We need the cover for the middle of a small flying toy; it is what the buyer sees first. Datum: centre of the toy, floor z 0, nose −y.

It drops into a recess of 32 × 64.6 mm, from y −28.2 to 36.4, with its floor at z 31.5. Screws of 1.4 mm come up through that floor at (0, −13) and (0, 30) and stand 4.25 mm above it. The outside continues the body's surface, whose crown is at z 34.5 at the front edge, 39 at y −13, 44.2 at y 19 and about 35 at the rear edge.

An air scoop is glued on top. It has two 1.6 mm pegs at (±7.8, 22), and its ramp hangs below the crown from y −4.4 to 16, up to about 7 mm either side. The toy falls 1 m in crashes. Moulds have no slides. 100,000 a year.

What the buyer sees first should shine, and the scoop has to be glued on, so I choose ABS, injection moulded in a polished cavity. The wall is 0.9 mm to keep the mass down.

The plan is 0.2 mm smaller than the recess all round, and the sides are drafted by 1 degree, so the cover drops in and leaves the mould straight. Above the recess its skin follows the body's surface.

Two bosses of 2.8 mm stand inside on the recess floor, with 1.1 mm pilots for the screws. The pilots are 6.3 mm deep, so the screws cannot reach the skin. No fastener shows outside. But the front boss joins the polished skin in open view, ahead of the scoop, and its wall of 0.9 mm is as thick as the skin, where about 0.5 mm is the limit under a clean gloss. Under a plain skin it would leave a sink mark in the gloss at (0, −13), so a round badge about 6 mm across covers that spot. It is cut 0.2 mm deep into the cavity, so it stands proud of the skin, and its face is spark-eroded: a matt grain hides the shallow sink that a polished face would show.

One window, up to about 15 mm wide, clears the scoop's ramp and lets its air through; it runs on to y 27. Beside it, two holes of 1.68 mm take the scoop's pegs and place it while the glue sets.

The model, in build123d:

```python
"""Canopy."""

import functools
import math
from bisect import bisect
from itertools import accumulate
from build123d import *

SEAM = 17.5  # height of the joint between the body's upper and lower halves
TRIM_WALL = 0.9
LEAN = 2.5  # draft of the body's sides at that joint
HULL = [
    (-53, 6, 25.5, 12.5, 0.48, 0.55, 0.6),
    (-47, 10.5, 29.5, 10.6, 0.48, 0.55, 0.69),
    (-41, 15, 31.2, 8.6, 0.48, 0.55, 0.78),
    (-35, 18.6, 32.7, 6.9, 0.52, 0.58, 0.85),
    (-27, 20.5, 34.7, 6.3, 0.58, 0.64, 0.9),
    (-16, 21.4, 38.2, 6.3, 0.58, 0.67, 0.9),
    (-5, 21.5, 41.2, 6.3, 0.56, 0.64, 0.9),
    (8, 21.2, 43.8, 6.3, 0.52, 0.58, 0.9),
    (19, 20.7, 44.2, 6.3, 0.48, 0.52, 0.9),
    (28, 19.8, 41.4, 6.3, 0.45, 0.52, 0.9),
    (35, 18.2, 36.2, 6.8, 0.45, 0.53, 0.86),
    (41, 14.6, 29.8, 8.6, 0.5, 0.55, 0.78),
    (47, 9, 23.5, 11, 0.55, 0.55, 0.69),
]
DECK, CANOPY_GAP = 31.5, 0.2
CANOPY = [(0, -28.1), (4, -28.2), (7.6, -27.3), (11.2, -24.1), (14, -18), (15.7, -10), (16, 0), (15.4, 11), (13.8, 21), (10.6, 29.5), (5.6, 35), (0, 36.4)]
CANOPY_SCREWS = [(0, -13), (0, 30)]
BADGE_D, BADGE_H = 6, 0.2  # its face is spark-eroded in the cavity; the rest is polished
PLATE_BASE = 35
SCOOP_PEGS = [(-7.8, 22), (7.8, 22)]
PEG_D = 1.6
WINDOW = [(4.7, -4.8), (7.7, 16.6), (5.4, 21), (4, 27)]
PILOT = 1.1
BOSS_D = 2.8
UP = (Align.CENTER, Align.CENTER, Align.MIN)


def tan(degrees):
    return math.tan(math.radians(degrees))


def level(z):
    return Plane.XY.offset(z)


def post(d, z0, z1, draft):
    """A round post of diameter d at z0; with a positive draft it narrows toward z1."""
    return Solid.make_cone(d / 2, d / 2 - abs(z1 - z0) * tan(draft), abs(z1 - z0), Plane((0, 0, z0), z_dir=(0, 0, z1 - z0)))


def even(rows, count):
    """Rows at even steps, on curves that pass through the given ones and never overshoot them, then smoothed a little."""
    steps = [math.hypot(b[0] - a[0], max(abs(v - u) for u, v in zip(a[1:4], b[1:4]))) for a, b in zip(rows, rows[1:])]
    rates = [[(v - u) / h for u, v in zip(a, b)] for a, b, h in zip(rows, rows[1:], steps)]
    slopes = [rates[0], *([2 * p * q / (p + q) if p * q > 0 else 0 for p, q in zip(a, b)] for a, b in zip(rates, rates[1:])), rates[-1]]
    run, out = [0, *accumulate(steps)], []
    for i in range(count):
        s = run[-1] * i / (count - 1)
        k = min(bisect(run, s), len(steps)) - 1
        t, h = (s - run[k]) / steps[k], steps[k]
        out.append([(1 + 2 * t) * (1 - t) ** 2 * a + t * (1 - t) ** 2 * h * p + t * t * (3 - 2 * t) * b + t * t * (t - 1) * h * q
                    for a, b, p, q in zip(rows[k], rows[k + 1], slopes[k], slopes[k + 1])])
    return [out[0], *([(a + 6 * b + c) / 8 for a, b, c in zip(*three)] for three in zip(out, out[1:], out[2:])), out[-1]]


def arch(x, y0, y1, high, crown, flank, chine=1, past=2, steps=8):
    """Points along an arch from y1 over to y0, whose drafted legs run on past z = 0."""
    y, half, lean = (y0 + y1) / 2, (y1 - y0) / 2, tan(LEAN)
    corners = (half, 0), (half - lean * flank * high, flank * high), (crown * half, high), (0, high)
    quarter = Edge.make_bezier(*[Vector(0, *c) for c in corners], weights=[1, chine, 1, 1])
    side = [Vector(0, half + lean * past, -past)] + [quarter.position_at(k / steps * (0.6 + 0.4 * k / steps)) for k in range(steps + 1)]
    return [Vector(x, y + p.Y, p.Z) for p in side] + [Vector(x, y - p.Y, p.Z) for p in side[-2::-1]]


def vault(rows, count, wall, plane, side=1):
    """A solid lofted along the plane's x through arches, above (side 1) or below it, and set in by wall."""
    net, wires = [arch(*row) for row in even(rows, count)], []
    for i, row in enumerate(net):
        points, last = [], len(row) - 1
        for j, p in enumerate(row):
            along = net[i + 1][j] - net[i - 1][j] if 0 < i < count - 1 else Vector(1, 0, 0)
            q = p + along.cross(row[min(j + 1, last)] - row[max(j - 1, 0)]).normalized() * wall
            points.append(plane.from_local_coords((q.X, q.Y, side * (q.Z if 0 < j < last else p.Z))))
        wires.append(Wire([Edge.make_spline(points, parameters=list(range(last + 1))), Edge.make_line(points[-1], points[0])]))
    return Solid.make_loft(wires)


def half_of(side, top, bottom, crown, flank, below, chine=1):
    return (top - SEAM, crown, flank, chine) if side > 0 else (SEAM - bottom, below, below)


@functools.cache
def hull(side, wall):
    rows = [(y, -w, w, *half_of(side, *rest)) for y, w, *rest in HULL]
    return vault(rows, 22, wall, Plane((0, 0, SEAM), x_dir=(0, 1, 0), z_dir=(0, 0, 1)), side)


def canopy_outline(z, grow):
    with BuildSketch(level(z)) as outline:
        with BuildLine():
            Spline([(x, y) for x, y in CANOPY + [(-x, y) for x, y in CANOPY[-2:0:-1]]], periodic=True)
        make_face()
    edge = outline.edges()[0]
    points = [edge.position_at(k / 36) + edge.tangent_at(k / 36).cross(Vector(0, 0, 1)) * grow for k in range(36)]
    return Face(Wire(Edge.make_spline([(p.X, p.Y, z) for p in points], periodic=True)))


def canopy_prism(z0, z1, grow, draft):
    """The canopy's plan, grown at z0 and drafted toward z1."""
    return Solid.make_loft([canopy_outline(z, g).outer_wire() for z, g in ((z0, grow), (z1, grow - abs(z1 - z0) * tan(draft)))])


def canopy_window():
    """The opening under the scoop, which clears its ramp"""
    with BuildPart() as window:
        with BuildSketch(level(PLATE_BASE + 10)) as plan:
            Polygon(*WINDOW, *[(-x, y) for x, y in WINDOW[::-1]], align=None)
            fillet(plan.vertices(), 1)
        extrude(amount=-8, taper=3)
    return window.part


def canopy_badge():
    """A raised disc that hides the sink over the front boss."""
    with BuildPart() as badge:
        add(hull(1, -BADGE_H))
        with Locations(CANOPY_SCREWS[0]):
            add(post(BADGE_D, PLATE_BASE, PLATE_BASE + 8, 1), mode=Mode.INTERSECT)
    return badge.part


@functools.cache
def canopy_outside():
    with BuildPart() as body:
        add(hull(1, 0))
        add(canopy_prism(DECK, DECK + 16, -CANOPY_GAP, 1), mode=Mode.INTERSECT)
        add(canopy_badge())
        add(canopy_window(), mode=Mode.SUBTRACT)
        with Locations(*[(x, y, PLATE_BASE) for x, y in SCOOP_PEGS]):
            Cylinder(PEG_D / 2 + 0.04, 10, align=UP, mode=Mode.SUBTRACT)
    return body.part


@functools.cache
def canopy_room():
    with BuildPart() as room:
        add(hull(1, TRIM_WALL))
        add(canopy_prism(DECK - 1, DECK + 16, -CANOPY_GAP - TRIM_WALL, 1), mode=Mode.INTERSECT)
        with Locations(*CANOPY_SCREWS):
            add(post(BOSS_D, DECK, DECK + 12, -0.5), mode=Mode.SUBTRACT)
            add(post(PILOT, DECK - 0.5, DECK + 6.3, 0.1))
    return room.part


with BuildPart() as canopy:
    add(canopy_outside())
    add(canopy_room(), mode=Mode.SUBTRACT)

result = canopy.part
```
